An overhead monorail hangs from building steel on brackets that reach round one side of it, so that a carrier can pass. Design the bracket's arm; 160 are needed a year.

Datum: the middle of the rail's underside, x across the track, z up.
- Lower joint: a steel foot plate on the rail's web, with its upright face at x = 18, 110 mm high and centred at z = 110.
- Upper joint: a level plate with its underside at z = 760, 200 mm wide in x and 160 mm along the track, centred at x = 0.
- Load: 15 kN downward at x = 0, taken by the building at x = 0.
- The carrier's running gear sweeps out to x = 121, below z = 24 and from z = 216 to 480. Keep 40 mm clear of it.
- Indoors.

The load and its support both lie at x = 0, but the arm has to go round the running gear. It is therefore a C, and bending decides its size.

I cut it in one piece from 20 mm plate by laser, so no weld lies in the bent limb. The upright limb runs from x = 178 to 260, which leaves 57 mm beside the running gear. Its centre is 219 mm from the load: 15 kN x 219 mm = 3.3 kN m. On a section 20 x 82 mm that gives 147 MPa, and 9 MPa of direct pull makes 156 MPa. S355 leaves a factor of about two; S235 would leave 1.4.

The inner corners have radii of 30 and 40 mm to ease the stress there. The lower arm narrows to 70 mm at the foot plate, where the moment is small, and its sloping top edge stays 46 mm from the upper rollers' path. The upper arm is 75 mm deep and runs back to x = -80, to be welded along the ceiling plate.

CAD program (FreeCAD, mm):

```python
"""Track hanger, drawn flat from the brief's datum: x is across the track, y here is the brief's z (up), and z is the plate's thickness, along the track."""

import FreeCAD as App
import Part
from FreeCAD import Vector

RAIL_WEB = 12
HANGER_T, HANGER_TOP, HANGER_X = 20, 760, (178, 260)
HANGER_FOOT = (140, 110, 12)
HANGER_ROOT = RAIL_WEB / 2 + HANGER_FOOT[2]
HANGER_OUTLINE = [(HANGER_ROOT, 75), (HANGER_X[1], 75, 55), (HANGER_X[1], HANGER_TOP, 55), (-80, HANGER_TOP), (-80, 685, 10),
                  (HANGER_X[0], 685, 40), (HANGER_X[0], 195, 30), (85, 145, 30), (HANGER_ROOT, 145)]


def plate(points, t):
    """A polygon of thickness t; a third number rounds that corner."""
    corners = [Vector(p[0], p[1], 0) for p in points]
    solid = Part.Face(Part.makePolygon(corners + corners[:1])).extrude(Vector(0, 0, t))
    for x, y, r in (p for p in points if len(p) == 3):
        middle = Vector(x, y, t / 2)
        solid = solid.makeFillet(r, [e for e in solid.Edges if e.CenterOfMass.distanceToPoint(middle) < 0.01])
    return solid


result = plate(HANGER_OUTLINE, HANGER_T)
Part.show(result)
```
